Next to the motor in each wheel drive of a robot vacuum cleaner sits a double gear. It takes the motor's speed down by 2.5 and passes it on. Heights are from the gear case's floor.
- It turns freely on a fixed 2 mm steel pin, between floor and cover, 8.8 mm apart.
- Input: an acetal pinion, 12 teeth, module 0.5, profile shift +0.3, 10.5 mm away, at 0.2 to 4.6 mm.
- Output: an acetal wheel, 34 teeth, module 0.6, shift −0.3, 13.8 mm away, at 4.3 to 8.5 mm.
- The motor gives 0.013 N m at most and runs at about 5,000 rpm; each mesh loses 6 %.
- Greased for life; 200,000 a year.

The ratio and the centre distances fix the teeth: 30 of module 0.5 on the wheel, 12 of module 0.6 on the pinion. Their shifts mirror those of the mates, which strengthens the small pinion.

Both mates are acetal, so this gear is PA6; unlike plastics wear less on each other. At this volume it is injection moulded in one piece.

The most torque is 0.013 x 2.5 x 0.94 = 0.031 N m. At the pinion's 3.6 mm pitch radius that is 8.5 N, or 8.5 / (4.2 x 0.6 x 0.32) = 11 MPa at the tooth root, a light load for nylon.

The wheel is 3.5 mm wide and stops 0.5 mm short of the next wheel's face. A recess under the pinion leaves a 2 mm web, so no thick lump sinks and distorts the teeth. The hub stands 0.2 mm proud of the wheel and takes the end rub. The bore is 2.15 mm.

The model, in CadQuery:

```python
"""First gear. z = 0 is the hub's end, 0.1 mm above the gear case's floor when the end play is shared evenly."""

import math
import cadquery as cq

DRAFT = 0.6
RUNNING = 0.15
WHEEL_MESHES = [(0.8, 34, 12), (0.7, 36, 12), (0.6, 34, 12), (0.5, 30, 12)]  # 60.2 : 1; a straight first mesh
SHIFT, BACKLASH = 0.3, 0.16  # both times the module
GEAR_PIN = 2
GEAR_ROOM = 8.8
GEAR_PLAY = 0.1
GEAR_FACES = {3: 3.5, 2: 4.2, 1: 3.5}


def teeth(module, count, shift, z0, z1):
    """Involute teeth of 20 degrees, the first on +x."""
    pitch, pressure = module * count / 2, math.radians(20)
    base, tip, root = pitch * math.cos(pressure), pitch + module * (1 + shift), pitch - module * (1.25 - shift)

    def half(r):
        roll = math.acos(min(base / r, 1))
        return (math.pi / 2 + 2 * shift * math.tan(pressure) - BACKLASH / 2) / count + math.tan(pressure) - pressure - math.tan(roll) + roll

    def at(r, a):
        return r * math.cos(a), r * math.sin(a)

    start = max(base, root + 0.1)
    middle = (start + tip) / 2
    foot = half(start)
    outline = cq.Workplane("XY", origin=(0, 0, z0)).moveTo(*at(root, -foot))
    for k in range(count):
        a = k * math.tau / count
        outline = (
            outline.lineTo(*at(start, a - foot))
            .threePointArc(at(middle, a - half(middle)), at(tip, a - half(tip)))
            .threePointArc(at(tip, a), at(tip, a + half(tip)))
            .threePointArc(at(middle, a + half(middle)), at(start, a + foot))
            .lineTo(*at(root, a + foot))
            .threePointArc(at(root, a + math.pi / count), at(root, a + math.tau / count - foot))
        )
    return outline.close().extrude(z1 - z0)


GEAR_L = GEAR_ROOM - 2 * GEAR_PLAY

stage = 3

face = GEAR_FACES[stage]
(module, count, _), (small_module, _, small) = WHEEL_MESHES[stage], WHEEL_MESHES[stage - 1]

wheel = teeth(module, count, -SHIFT, 0.2, 0.2 + face)
recess = cq.Workplane("XY", origin=(0, 0, 0.2)).circle((small_module * (small + 3.2) + 0.4) / 2).extrude(face - 2)
hub = cq.Workplane("XY").circle(4.6 / 2).extrude(face - 1.8, taper=-DRAFT)
pinion = teeth(small_module, small, SHIFT, 0.2 + face, GEAR_L)
bore = cq.Workplane("XY").circle((GEAR_PIN + RUNNING) / 2).extrude(GEAR_L)

gear = wheel.cut(recess).union(hub).union(pinion).cut(bore)
gear = gear.faces("<Z").edges(cq.selectors.RadiusNthSelector(0)).chamfer(0.3)

result = gear
```
